This lid closes the pod at the end of a drone's front arm. It cools the speed controller beneath it and carries a satellite antenna.

Datum: the pod's axis, on the sealing face; angles from the side toward the arm.
- Pod: 90 mm round, with M2.5 threads at radius 40.5, at 52, 105, 180, 255 and 308°. Its room has a 42.5 mm radius and ends at a flat wall 28 mm toward the arm. A lamp takes everything beyond 31 mm toward the arm. A 0.5 mm gasket lies between.
- Controller: hangs under the lid by a round heat spreader of 22.5 mm radius, with M2.5 screws at radius 18.5, at 85, 205 and 325°.
- Antenna base: on top, M2.5 screws at radius 18.5, at 25, 145 and 265°. Its lead comes up at radius 32.5, -50°, through a grommet for a 5 mm hole.

The controller carries 28 A in hover and 75 A at peak. Rain must stay out. 200 a year.

Heat has to pass from the controller through the lid to the air, so the lid is one piece of 6061, milled from both sides and anodised.

It is 9 mm thick. Below, a ring-shaped pad of 22.5 mm radius meets the heat spreader and gives depth for the M2.5 threads. The controller's come from below and the antenna's from above, at different angles, so they never meet. Around the pad the lid is hollowed 6 mm deep, which saves mass and leaves a 3 mm roof, or 1.8 mm under the grooves.

On top, seven ring grooves 1.5 mm wide and 1.2 mm deep add nearly half to the plain surface. Twelve radial grooves cross them. The rings stop at 22 mm radius, clear of the antenna's screws.

Round the 5 mm hole for the antenna's lead the top stays plain, for at least 1.6 mm from the hole's edge. Full rings at 30.4 and 33.2 mm radius would cut into the hole, as would a radial groove at 315°, and a full ring at 36 mm would run under the grommet's flange. The flange would only bridge these 1.2 mm deep grooves, and rain could get in. So the radial grooves pass either side of the hole, at 295 and 325°, and these three rings stop there. The grommet is bedded in silicone sealant, which closes any gap round the lead.

The rim sits on the gasket all round, with a flat edge at 30.5 mm for the lamp. At the five screws it is notched down to 3 mm, so short screws do and their heads lie below the top.

The part in CadQuery (millimetres):

```python
"""Front pod lid."""

import math
import cadquery as cq

PITCH = {2.5: 0.45, 3: 0.5, 4: 0.7, 5: 0.8}
CORE = {2.5: 2.05, 3: 2.5, 4: 3.3, 5: 4.2}
CLEAR = {2.5: 2.9, 3: 3.4, 4: 4.5, 5: 5.5}
TAP_DEPTH = {"bracket": 9, "frame": 9.5, "pod": 7.5, "lid": 4.8, "motor": 9.5, "shaft": 10}
POD_ROOM_R = 42.5
ROOM_CORNER = 4.5
LID_R, LID_H, LID_CHORD, LID_SCREW_R, LID_EAR, LID_NOTCH = 44.5, 9, 30.5, 40.5, 3, 5.6
LID_SCREW_ANGLES = (52, 105, 180, 255, 308)
LID_PAD_R, LID_PAD_BORE, LID_BOSS_R, LID_ROOM_DEPTH = 22.5, 22, 4.5, 6
RING_OUTER, RING_PITCH, RING_W, RING_DEPTH, SPOKE_ANGLES = 38.8, 2.8, 1.5, 1.2, range(25, 360, 30)
RINGS_ANTENNA = 7
TRIPOD_R, ANTENNA_ANGLES, ESC_ANGLES = 18.5, (25, 145, 265), (85, 205, 325)
COAX_R, COAX_ANGLE, COAX_HOLE = 32.5, -50, 5
COAX_LAND = (29, 37.4, 15)  # plain top round the lead's hole: inner and outer radius, each midway between two rings, and the angle to the radial groove on either side


def sin(degrees):
    return math.sin(math.radians(degrees))


def cos(degrees):
    return math.cos(math.radians(degrees))


def polar(radius, angles):
    return [(radius * cos(a), radius * sin(a)) for a in angles]


def tapped(d, depth):
    """A blind tapped hole that runs down from the origin, with the drill's run-out."""
    drill = cq.Workplane("XY").circle(CORE[d] / 2).extrude(-(depth + 2 * PITCH[d]))
    return cq.Workplane("XY").circle(d / 2).extrude(-depth).union(drill)


def beyond(x):
    """A block that takes away everything past x."""
    return cq.Workplane("XY").box(LID_R, 2 * LID_R, 2 * LID_H, centered=(False, True, True)).translate((x, 0, 0))


LID_SCREWS = polar(LID_SCREW_R, LID_SCREW_ANGLES)


def ring_radii(rings):
    return [RING_OUTER - k * RING_PITCH for k in range(rings)]


rings = RINGS_ANTENNA

lid = cq.Workplane("XY").circle(LID_R).extrude(LID_H).cut(beyond(LID_CHORD))

# the room is drawn one corner radius inside its walls, then grown to round the corners
bosses = cq.Workplane("XY").pushPoints(LID_SCREWS).circle(LID_BOSS_R + ROOM_CORNER).extrude(LID_ROOM_DEPTH)
room = (
    cq.Workplane("XY")
    .circle(POD_ROOM_R - ROOM_CORNER)
    .circle(LID_PAD_R + ROOM_CORNER)
    .extrude(LID_ROOM_DEPTH)
    .cut(bosses)
    .cut(beyond(LID_CHORD - 3 - ROOM_CORNER))
    .faces(">Z")
    .wires()
    .toPending()
    .offset2D(ROOM_CORNER)
    .extrude(-LID_ROOM_DEPTH, combine=False)
)
lid = lid.cut(room)
lid = lid.cut(cq.Workplane("XY").circle(LID_PAD_BORE / 2).extrude(LID_ROOM_DEPTH))

# three rings stop short of the lead's hole, so that the grommet's flange lies on plain metal
top = cq.Workplane("XY", origin=(0, 0, LID_H))
inner, outer, half = COAX_LAND
sides = [COAX_ANGLE + half, COAX_ANGLE, COAX_ANGLE - half]
land = top.polyline(polar(inner, sides) + polar(outer, sides[::-1])).close().extrude(-RING_DEPTH)
for radius in ring_radii(rings):
    ring = top.circle(radius + RING_W / 2).circle(radius - RING_W / 2).extrude(-RING_DEPTH)
    lid = lid.cut(ring.cut(land))

inner, outer = ring_radii(rings)[-1] + 0.1, RING_OUTER - 0.1
spokes = (
    top.polarArray((inner + outer) / 2, SPOKE_ANGLES[0], 360, len(SPOKE_ANGLES))
    .rect(outer - inner, RING_W)
    .extrude(-RING_DEPTH)
)
lid = lid.cut(spokes)

for angle in LID_SCREW_ANGLES:
    notch = (
        cq.Workplane("XY", origin=(0, 0, LID_EAR))
        .center(LID_SCREW_R + 5, 0)
        .slot2D(2 * 5 + LID_NOTCH, LID_NOTCH)
        .extrude(LID_H)
        .rotate((0, 0, 0), (0, 0, 1), angle)
    )
    lid = lid.cut(notch)
lid = lid.cut(cq.Workplane("XY").pushPoints(LID_SCREWS).circle(CLEAR[2.5] / 2).extrude(LID_H))

for x, y in polar(TRIPOD_R, ESC_ANGLES):
    lid = lid.cut(tapped(2.5, TAP_DEPTH["lid"]).mirror("XY").translate((x, y, 0)))
for x, y in polar(TRIPOD_R, ANTENNA_ANGLES):
    lid = lid.cut(tapped(2.5, TAP_DEPTH["lid"]).translate((x, y, LID_H)))
lid = lid.cut(cq.Workplane("XY").pushPoints(polar(COAX_R, [COAX_ANGLE])).circle(COAX_HOLE / 2).extrude(LID_H))

result = lid
```
